- Outboard half of a two-piece rim for a small tyre with an inner tube.
- Datum: the wheel's middle plane, where the inboard half meets it, and the wheel's axis.
- Tyre: 6 inch bead seat, 152.4 mm across with a 5° taper; bead against the flange 44 mm out. The tyre's widest ring has a radius of 110 mm.
- Hub pilot 40 mm; three M8 bolts on a 63.5 mm circle.
- The inboard half has six 5.5 mm holes on that circle, 40° either side of each bolt.
- Valve stem: 11.5 mm hole, reachable from outside.
- A 42 mm cap covers the hub, 4 mm out.
- Runs at 1 bar, 2.1 bar at most. Wheel load 432 N, sideways 345 N.
- Mud and stones. 200 a year.

A one-piece rim would need a casting die or much machining. A dished half can be spun from 3 mm 5052 over a turned former, which suits 200 a year. A split rim also lets a stiff small tyre go on without levers.

The flat middle lies against its mate. From there the wall steps out to a shoulder, then to the tapered bead seat and a flange about 170 mm across. The centre hole is 40.2 mm, so the hub's pilot centres it.

At 2.1 bar the tyre pushes the halves apart with about 0.21 × π × (110² − 50²) = 6.3 kN, or 1.05 kN for each of six M5 studs. Their holes here are 5 mm, for studs pressed in flush. The valve hole sits in the shoulder at 62 mm radius, midway between two bolts. A pair should be proof-tested at 2.1 bar.

The model, in build123d:

```python
"""Outer rim half."""

from build123d import *

RIM_T, RIM_BORE = 3, 40.2
RIM_DISH = [(RIM_BORE / 2, RIM_T), (46, RIM_T), (50, 25), (72, 28), (73.5, 46), (81, 47), (82, 53)]  # (r, z); 6 inch bead seat, 5 degree taper
WHEEL_BOLTS, WHEEL_PCD = 3, 63.5  # American kart pattern
RIM_STUD_TURN = 40
VALVE_R, VALVE_HOLE = 62, 11.5  # TR13 stem
CLEAR = {3: 3.4, 4: 4.5, 5: 5.5, 6: 6.6, 8: 9}
DOWN = (Align.CENTER, Align.CENTER, Align.MAX)
CUT = Mode.SUBTRACT


def circle(d, count, z=0, start=0):
    return [Rot(0, 0, start + k * 360 / count) * Pos(d / 2, 0, z) for k in range(count)]


def lifted(frames, z):
    return [frame * Pos(0, 0, z) for frame in frames]


RIM_STUDS = [spot for way in (-1, 1) for spot in circle(WHEEL_PCD, WHEEL_BOLTS, 0, way * RIM_STUD_TURN)]


def beside(points, t):
    """The line that runs t to the left of points."""
    spots = [Vector(*p) for p in points]
    lefts = [(b - a).normalized().rotate(Axis.Z, 90) for a, b in zip(spots, spots[1:])]
    return [p + (m + n) * (t / (1 + m.dot(n))) for p, m, n in zip(spots, lefts[:1] + lefts, lefts + lefts[-1:])]


def folded(plane, points, t):
    """Section of a sheet that is bent at a radius of its thickness: one face runs through points, the metal lies to their left."""
    outer, inner = [Vector(*p) for p in points], beside(points, t)
    with BuildSketch(plane) as section:
        Polygon(*outer, *inner[::-1], align=None)
        for k in range(1, len(outer) - 1):
            left = (outer[k] - outer[k - 1]).cross(outer[k + 1] - outer[k]).Z > 0
            for corner, radius in zip((inner[k], outer[k]) if left else (outer[k], inner[k]), (t, 2 * t)):
                fillet(section.vertices().sort_by_distance(corner)[0], radius)
    return section.sketch


def holes(places, d, depth):
    """Holes that run from each place against its z."""
    with Locations(*places):
        Cylinder(d / 2, depth, align=DOWN, mode=CUT)


VALVE = Pos(-VALVE_R, 0, 28)


def rim_half(stud_hole, *more):
    with BuildPart() as rim:
        revolve(folded(Plane.XZ, RIM_DISH[::-1], RIM_T), Axis.Z)
        holes(circle(WHEEL_PCD, WHEEL_BOLTS, RIM_T), CLEAR[8], RIM_T)
        holes(lifted(RIM_STUDS, RIM_T), stud_hole, RIM_T)
        for place, d in more:
            holes([place], d, 10)
    return rim.part


result = rim_half(5, (VALVE, VALVE_HOLE))
```
